A square boom tube slides out of a larger one on a glass lifter. At the mouth, its top and both sides need a replaceable sliding pad.

- Inner tube: 140 mm square, painted steel. The outer boom is 162.1 mm square inside, with walls 7.94 mm thick.
- The pad goes in from outside, through a window cut 0.6 mm larger than the pad, with 4 mm corners.
- Behind it lies a steel plate 3.04 mm thick, flush with the boom's outer face. Set screws push on that plate.
- Leave 0.3 mm of play to the inner tube.
- The window must fit within 130 x 62 mm, inside the cover's screws.
- Load: about 10 kN, toward one edge, from a pane held off to the side.
- Slides 800 mm at 32 mm/s, outdoors.
- 600 a year.

The thickness follows from the stack: 7.94 mm of wall and 11.06 mm of gap, less 3.04 for the backing plate and 0.3 for play, is 15.66 mm. Of this, 4.9 mm lie inside the window, so the window's edges carry the sliding drag and the pad needs no screws of its own.

Its face is 110 x 56 mm, close to what the cover allows. If an off-centre load leaves only half of it bearing, the pressure is 10,000 / 3,080 = 3.2 MPa, which PET stands.

The pad is PET, which slides on painted steel without regular grease, and wears before the tube does. PA6 would slide as well, but outdoors it takes up water and grows by about 1%: 1.1 mm along the pad, where the window leaves 0.6 mm. The pad would then jam, and could be neither set nor changed freely. Soaked through, PA6 grows by over 2%, which is 0.3 mm in thickness and all of the play. PET grows by under 0.2%, or 0.22 mm along the pad and 0.03 mm in thickness. The pad is milled from plate, as a moulding tool would not pay for 600 plain blocks a year. Its 5 mm corners clear the window's 4 mm ones.

The model, in build123d:

```python
"""Mouth pad, of PET: nylon would swell outdoors and jam in the window."""

import math
from build123d import *

T3 = 3.04
T8 = 7.94
BOOM_SIZE = 178
BOOM_HALF = BOOM_SIZE / 2
BOOM_IN = BOOM_HALF - T8
PAD = (110, 56)
INNER = 140
PAD_GAP, PAD_PLAY = BOOM_IN - INNER / 2, 0.3


def outline(*corners, bevel=False):
    """A face through corners (x, y), or (x, y, radius) where they are rounded or bevelled."""
    points, ends = [Vector(*c[:2]) for c in corners], []
    for k, corner in enumerate(corners):
        here, size = points[k], corner[2] if len(corner) > 2 else 0
        back, on = (points[k - 1] - here).normalized(), (points[(k + 1) % len(points)] - here).normalized()
        half = math.radians(back.get_angle(on) / 2)
        leg = size if bevel else size / math.tan(half)
        middle = here + (back + on).normalized() * (size / math.sin(half) - size) if size and not bevel else None
        ends.append((here + back * leg, middle, here + on * leg))
    edges = []
    for (a, middle, b), (after, _, _) in zip(ends, ends[1:] + ends[:1]):
        if (a - b).length > 1e-6:
            edges.append(Edge.make_three_point_arc(a, middle, b) if middle else Edge.make_line(a, b))
        if (b - after).length > 1e-6:
            edges.append(Edge.make_line(b, after))
    face = Face(Wire(edges))
    return face if face.normal_at().Z > 0 else -face


def oblong(x0, x1, y0, y1, radius=0):
    return outline((x0, y0, radius), (x1, y0, radius), (x1, y1, radius), (x0, y1, radius))


def centred(width, height, radius=0, at=(0, 0)):
    return oblong(at[0] - width / 2, at[0] + width / 2, at[1] - height / 2, at[1] + height / 2, radius)


with BuildPart() as part:
    extrude(centred(*PAD, 5), PAD_GAP + T8 - T3 - PAD_PLAY)

result = part.part
```
